- The job: support the deck of a survey boat close to its 50 kg instrument load, and take thruster loads from two bearers into the hull.
- Datum: centre line and ground; points are (half-breadth, height).
- Inside of the hull, about: (59, 166), (258, 241), (329, 268), then foam and tunnel roof level at 268 out to the side, which rises from (842, 268) to the hull's edge at (853, 378).
- Inside of the deck, about: (859, 400), (813, 591), (597, 637), (447, 793), then level.
- 3 mm adhesive beds all round, except between the stringers, where the gap stays open to the bilge; the deck must rest at height 793 while they cure.
- Two stringers, 30 wide with tops at 245, run through at ±160.
- Bearer ends: 4.2 mm screws at ±450 and ±550, height 297.
- Bilge water runs through along the keel; cables, and an arm from the hatches, pass above.
- Slam at 3 g: 1470 N from the deck.
- Wet bilge. Yearly need: 20.

The middle of this wall has to be open, so I start from what must stay. Above the central cut-out, 520 × 400 mm with 60 mm corners, a strip 90 mm deep remains. Taken as a simple beam with the whole slam at its middle, it sees 1470 × 520 / 4 / 8100 = 24 MPa. Good plywood breaks at about twice that, and the deck's stiffness spreads the load in practice.

It is laser-cut from 6 mm marine plywood and varnished; under varnish alone, plywood with interior glue would come apart in the wet bilge. Two lands, 30 mm wide at ±300, rise through the adhesive gap to 793. The deck settles on them, so its bed keeps its 3 mm. They stand just outside the cut-out, over full-height wood.

The stringer notches have 0.2 mm of play a side, and a half-round notch of 25 mm radius at the keel lets bilge water through. A 180 mm hole in each wing lightens the panel. The outer parts stand level above the foam instead of following the side hulls down.

The part in build123d (millimetres):

```python
"""Middle bulkhead, drawn lying flat: the X axis runs across from the centre line, Y is the height above the ground, Z the thickness. In the names below, y is the station along the boat and z the height."""

import cmath
import math
from bisect import bisect
from collections import namedtuple
from build123d import *

LENGTH = 3000
BEAM = 1860
SIDES = (1, -1)  # port, starboard
DECK_TOP = 800  # the flat of the spine
DECK_EDGE = 356  # lower edge of the deck's skirt
HULL_EDGE = 378  # upper edge of the hull, inside the skirt
KEEL_Z, CHINE_Z, FLOAT_Z = 160, 235, 200  # of the centre hull, and the bottom of the side hulls
TUNNEL_Z = 262  # roof of the tunnels between the hulls; it lies under water and keeps air from the propellers
DECK_WALL, HULL_WALL = 6.75, 6
GLUE_LINE = 2  # between the hull's edge and the skirt
TRANSOM_GAP = 3  # the least glue line across the transom; it takes up what the two shells differ in length
BOND = 3  # bed of polyurethane adhesive under what is bonded inside the shells
DRAFT = 4
RUN_ON = 40  # each skin runs on past its trim line, as on its tool
DECK_RAKE, HULL_RAKE = 14.5, 6  # of the transoms
RIM = [(-1470, 6, 392), (-1300, 118, 397), (-1140, 213, 400), (-960, 302, 400), (-780, 371, 400), (-580, 430, 400), (-370, 492, 400), (-150, 571, 400),
       (80, 674, 400), (330, 808, 400), (460, 863, 400), (600, 894, 400), (860, 908, 400), (1200, 897, 400), (1540, 870, 400)]  # skirt, with its knuckle
CROWN = [(-1470, 0, 396), (-1340, 0, 442), (-1050, 0, 536), (-700, 0, 660), (-430, 0, 756), (-200, 0, DECK_TOP), (1540, 0, DECK_TOP)]
SHOULDER = [(-1470, 2, 396), (-1340, 42, 440), (-1050, 125, 528), (-700, 215, 645), (-430, 283, 746), (-200, 320, DECK_TOP), (1540, 340, DECK_TOP)]
SPINE = [(-1470, 3, 395), (-1340, 74, 436), (-1210, 138, 466), (-1080, 198, 496), (-940, 247, 532), (-670, 315, 622), (-400, 355, 726), (-220, 380, 768), (0, 408, 788),
         (480, 450, DECK_TOP), (780, 467, DECK_TOP), (1080, 473, DECK_TOP), (1540, 470, DECK_TOP)]
VALLEY = [(-1470, 4, 394), (-1330, 88, 418), (-1180, 168, 428), (-1020, 242, 440), (-850, 298, 456), (-690, 340, 478), (-520, 380, 505), (-350, 414, 535), (-160, 453, 565),
          (230, 542, 622), (460, 596, 642), (720, 642, 657), (1000, 663, 665), (1540, 668, 670)]
WING = [(-1470, 5, 393), (-1330, 94, 408), (-1180, 180, 414), (-1020, 258, 420), (-830, 326, 428), (-650, 376, 442), (-470, 427, 460), (-280, 489, 483), (-90, 560, 510),
        (100, 646, 540), (310, 752, 572), (420, 802, 589), (530, 833, 603), (770, 856, 630), (1050, 860, 642), (1540, 852, 650)]
DECK_BLENDS = (300, 300, 18, 14, 20, 22)  # how far each crease is rounded to either side; the sheet needs these radii
KEEL = [(-1440, 0, 336), (-1350, 0, 296), (-1200, 0, 244), (-1000, 0, 200), (-750, 0, 170), (-480, 0, KEEL_Z), (1540, 0, KEEL_Z)]
GARBOARD = [(-1440, 4, 337), (-1350, 22, 298), (-1200, 36, 246), (-1000, 44, 201), (-750, 52, 170), (-480, 60, KEEL_Z), (1540, 60, KEEL_Z)]
CHINE = [(-1440, 6, 338), (-1350, 46, 308), (-1200, 118, 282), (-1000, 200, 260), (-750, 250, 242), (-480, 260, CHINE_Z), (1540, 260, CHINE_Z)]
TUNNEL_IN = [(-500, 296, 256), (-300, 318, 264), (-100, 335, 270), (250, 332, 266), (420, 330, TUNNEL_Z), (1540, 330, TUNNEL_Z)]
TUNNEL_OUT = [(-500, 332, 278), (-300, 372, 286), (-100, 430, 292), (200, 570, 286), (420, 665, TUNNEL_Z), (600, 675, TUNNEL_Z), (1540, 675, TUNNEL_Z)]
FLOAT_IN = [(-500, 368, 300), (-300, 418, 303), (-100, 480, 305), (150, 615, 300), (270, 690, 288), (360, 738, 244), (450, 752, 212), (620, 748, FLOAT_Z), (1540, 735, FLOAT_Z)]
FLOAT_OUT = [(-500, 404, 320), (-300, 462, 321), (-100, 530, 321), (150, 672, 312), (270, 752, 294), (360, 804, 248), (450, 836, 218), (620, 860, 208), (950, 860, 208), (1540, 836, 208)]
HULL_BLENDS = (30, 26, 50, 65, 65, 55, 55, 32)
HULL_KNUCKLE = 342
NOSE = (-1180, -1390)  # between these stations the creases run out into a round nose
BULKHEAD_Y, PLY = (-446, 480, 1320), 6  # forward faces
CUT_OUT, CUT_OUT_Z = (520, 400, 60), 500
WING_HOLE, LIMBER_D = (660, 470, 180), 50
DECK_STOP_X, DECK_STOP_W = 300, 30  # lands on the two open bulkheads, on which the deck lies while its adhesive cures
STRINGER_X, STRINGER_W, STRINGER_TOP = 160, 30, 245
ROOF_TOP, FLOAT_FOAM_X = TUNNEL_Z + HULL_WALL, 650  # foam fills the side hulls level with the tunnel's roof, so that water runs over to the bilge
BEARER_Z = ROOF_TOP + BOND
BEARER_SCREWS = [(-50, 26), (50, 26)]
POD_X = 500


def fair(line, y):
    """Where a line passes station y, as half-breadth + height * 1j, on a curve that never overshoots its points."""
    k = min(max(bisect(line, (y,)) - 1, 0), len(line) - 2)
    h = line[k + 1][0] - line[k][0]
    t = (y - line[k][0]) / h

    def value(i):
        before, here, after = ((line[n + 1][i] - line[n][i]) / (line[n + 1][0] - line[n][0]) for n in (max(k - 1, 0), k, min(k + 1, len(line) - 2)))
        p, q = (2 * a * here / (a + here) if a * here > 0 else 0 for a in (before, after))
        return line[k][i] + h * t * (here * t * (3 - 2 * t) + (1 - t) * (p * (1 - t) - q * t))

    return complex(value(1), value(2))


def ease(y, start, end):
    t = min(max((y - start) / (end - start), 0), 1)
    return t * t * (3 - 2 * t)


def rim(y, inward):
    """Half-breadth of a line that runs that far inside the skirt's lower edge."""
    return fair(RIM, y).real - inward * math.hypot(1, (fair(RIM, y + 20).real - fair(RIM, y - 20).real) / 40)


def nosed(corners, y, foot):
    """Toward the stem the corners move onto a quarter ellipse that stands on the point foot."""
    step, share = math.radians(90 - DRAFT) / (len(corners) - 0.5), ease(y, *NOSE)
    rounded = [complex(foot.real * math.sin(k * step), (corners[0].imag - foot.imag) * math.cos(k * step)) / math.cos(step / 2) + foot.imag * 1j for k in range(len(corners))]
    return [c + (r - c) * share for c, r in zip(corners, rounded)]


def deck_corners(y):
    def skirt(z):
        return complex(rim(y, (z - DECK_EDGE) * math.tan(math.radians(DRAFT))), z)

    corners = [fair(line, y) for line in (CROWN, SHOULDER, SPINE, VALLEY, WING)] + [skirt(fair(RIM, y).imag)]
    return nosed(corners, y, skirt(HULL_EDGE + 3)) + [skirt(DECK_EDGE - RUN_ON)]


def hull_corners(y):
    def band(z):
        return complex(rim(y, DECK_WALL + GLUE_LINE + (2 * HULL_EDGE - DECK_EDGE - z) * math.tan(math.radians(DRAFT))), z)

    chine, knuckle = fair(CHINE, y), band(HULL_KNUCKLE)
    side = [chine + (knuckle - chine) * k / 5 for k in range(1, 5)]  # forward, tunnel and side hull run out into the flared side
    wing = [s + (fair(line, y) - s) * ease(y, -500, -250) for s, line in zip(side, (TUNNEL_IN, TUNNEL_OUT, FLOAT_IN, FLOAT_OUT))]
    return nosed([fair(KEEL, y), fair(GARBOARD, y), chine, *wing, knuckle], y, band(HULL_KNUCKLE + 10)) + [band(HULL_EDGE + RUN_ON)]


def tilted(y, z, way, lean):
    return Plane((0, y, z), x_dir=(-way, 0, 0), z_dir=(0, way * math.cos(math.radians(lean)), math.sin(math.radians(lean))))


Skin = namedtuple("Skin", "corners blends up wall ends")  # ends: the planes of nose and transom, each with the radius of its edge
DECK = Skin(deck_corners, DECK_BLENDS, 1, DECK_WALL, ((tilted(-1438, DECK_EDGE, -1, DRAFT), 23), (tilted(LENGTH / 2, DECK_EDGE, 1, DECK_RAKE), 22)))
HULL_END = LENGTH / 2 - (HULL_EDGE - DECK_EDGE) * math.tan(math.radians(DECK_RAKE)) - (DECK_WALL + TRANSOM_GAP) / math.cos(math.radians(DECK_RAKE))
HULL = Skin(hull_corners, HULL_BLENDS, -1, HULL_WALL, ((tilted(-1410, HULL_EDGE, -1, -DRAFT), 29), (tilted(HULL_END, HULL_EDGE, 1, -HULL_RAKE), 40)))


def on_section(skin, strip, t, y):
    """A point of the section at y. Even strips are the rounded creases, odd ones the facets between; t runs across."""
    c = skin.corners(y)
    c.append(-c[1].conjugate())

    def tangent_point(k, toward):
        if k == len(skin.blends):
            return c[k]
        room = 0.48 * min(abs(c[k - 1] - c[k]), abs(c[k + 1] - c[k]))
        return c[k] + (c[toward] - c[k]) / abs(c[toward] - c[k]) * (skin.blends[k] ** -4 + room ** -4) ** -0.25

    k = strip // 2
    if strip % 2:
        return tangent_point(k, k + 1) * (1 - t) + tangent_point(k + 1, k) * t
    a, b = tangent_point(k, k - 1), tangent_point(k, k + 1)
    weights = ((1 - t) ** 2, 2 * t * (1 - t) * math.cos(cmath.phase((b - c[k]) / (c[k] - a)) / 2), t * t)
    return (a * weights[0] + c[k] * weights[1] + b * weights[2]) / sum(weights)


def on_skin(skin, strip, t, y):
    """That point in space, and the outward normal there."""
    p = on_section(skin, strip, t, y)
    across, along = on_section(skin, strip, t + 1e-4, y) - p, (on_section(skin, strip, t, y + 0.01) - p) * 100
    out = across / abs(across) * 1j * skin.up
    return Vector(p.real, y, p.imag), Vector(out.real, -(along * out.conjugate()).real, out.imag).normalized()


def inside(skin, strip, t, y, bond):
    """A point (x, z) of the bulkhead that stands at y, that far clear of the skin."""
    p, n = on_skin(skin, strip, t, y + PLY / 2)
    gap = (skin.wall + bond) / (1 - n.Y ** 2)
    return round(p.X - n.X * gap, 2), round(p.Z - n.Z * gap, 2)


def bulkhead_outline(y, bond=BOND):
    with BuildSketch() as outline:
        with BuildLine():
            ends = []
            for skin, strips in ((HULL, 15), (DECK, 10)):
                end = Vector(inside(skin, 0, 0.5, y, bond))
                for strip in range(strips):
                    start, middle, end = end, *(Vector(inside(skin, strip, t, y, bond)) for t in (0.5 if strip else 0.75, 1))
                    if (middle - start).cross((end - start).normalized()).length > 0.05:
                        ThreePointArc(start, middle, end)
                    else:
                        Line(start, end)
                ends.append(end)
            Polyline(ends[0], (ends[0].X, HULL_EDGE + 2 + bond), ends[1])  # steps past the hull's edge
            mirror(about=Plane.YZ)
        make_face()
        if y != BULKHEAD_Y[0]:
            with Locations([(side * (FLOAT_FOAM_X - bond + BEAM / 4), ROOF_TOP + bond) for side in SIDES]):
                Rectangle(BEAM / 2, ROOF_TOP, align=(Align.CENTER, Align.MAX), mode=Mode.SUBTRACT)  # it stands on the foam of the side hulls
    return outline.sketch


def deck_stops():
    with BuildSketch() as stops:
        with Locations([(side * DECK_STOP_X, DECK_TOP - DECK_WALL) for side in SIDES]):
            Rectangle(DECK_STOP_W, 2 * BOND, align=(Align.CENTER, Align.MAX))
    return stops.sketch


y = BULKHEAD_Y[1]
notched = True
holes = ()

with BuildPart() as bulkhead:
    with BuildSketch():
        add([bulkhead_outline(y), deck_stops()])
        with Locations([(side * POD_X + x, BEARER_Z + z) for side in SIDES for x, z in BEARER_SCREWS]):
            Circle(4.5 / 2, mode=Mode.SUBTRACT)
        with Locations((0, CUT_OUT_Z)):
            RectangleRounded(*CUT_OUT, mode=Mode.SUBTRACT)
        with Locations([(side * WING_HOLE[0], WING_HOLE[1]) for side in SIDES]):
            Circle(WING_HOLE[2] / 2, mode=Mode.SUBTRACT)
        with Locations((0, KEEL_Z + HULL_WALL)):
            Circle(LIMBER_D / 2, mode=Mode.SUBTRACT)  # bilge water runs to the pump
        for x, z, d in holes:
            with Locations((x, z)):
                Circle(d / 2, mode=Mode.SUBTRACT)
        if notched:
            with Locations([(side * STRINGER_X, STRINGER_TOP + 0.2) for side in SIDES]):
                Rectangle(STRINGER_W + 0.4, STRINGER_TOP, align=(Align.CENTER, Align.MAX), mode=Mode.SUBTRACT)
    extrude(amount=PLY)

result = bulkhead.part
```
